A small door in the back of a decorative box turns on a hinge along its lower edge. Please design the barrels of that hinge.

The opening in the case is 36.3 mm wide. One straight steel pin, 1 mm in diameter, runs through the whole hinge. Its axis lies 1 mm above the sill of the opening and 1 mm below the door's lower edge. More than 6 mm from the door's middle, that edge is cut back by another 0.25 mm, to clear what is fixed to the case. The case holds the hinge at both ends and the door hangs on the middle. The door swings through 138 degrees and is pulled open with about 3 N.

The hinge is in plain sight, and is silver-plated together with the case after everything has been joined. The pin must not wander out. We build 300 boxes a year and would like as few different pieces as possible.

One turned piece serves all three places, so 900 a year come off the same bar.

The axis is 1 mm from both sill and door, so a barrel of 2 mm diameter touches each along a line where solder can hold it: the outer two on the sill, the middle one on the door. But on a level sill the middle one touches there too, and has no clearance to turn. A thinner barrel would lose the outer two their hold on the sill, so the case's designer is asked to cut the sill 0.2 mm deeper over its middle 12.2 mm, through the whole wall, before the hinge is soldered in. That is the middle barrel with a gap of 0.1 mm at each end, and the outer two keep their full 12 mm on the sill. Three lengths of 12 mm with two gaps of 0.1 mm make 36.2 mm and fill the opening.

The bore is 1.05 mm. In the outer two barrels the 0.05 mm is a solder gap that fixes the pin. In the middle one it is running play. The wall is 0.47 mm, plenty for 3 N. The bore is drilled from both ends, because 12 mm is deep for a 1 mm drill.

Nickel silver takes solder and plating well, and its colour hides wear. The ends are chamfered by 0.1 mm.

CAD program (CadQuery, mm):

```python
"""Door knuckle."""

import cadquery as cq

SEAM = 0.05
PIN = 1
KNUCKLE_D = 2
KNUCKLE_L = 12

bore = PIN + SEAM
chamfer = 0.1

result = (
    cq.Workplane("XY")
    .circle(KNUCKLE_D / 2)
    .extrude(KNUCKLE_L)
    .faces("<Z or >Z")
    .edges()
    .chamfer(chamfer)
    .faces(">Z")
    .workplane()
    .hole(bore)
)
```
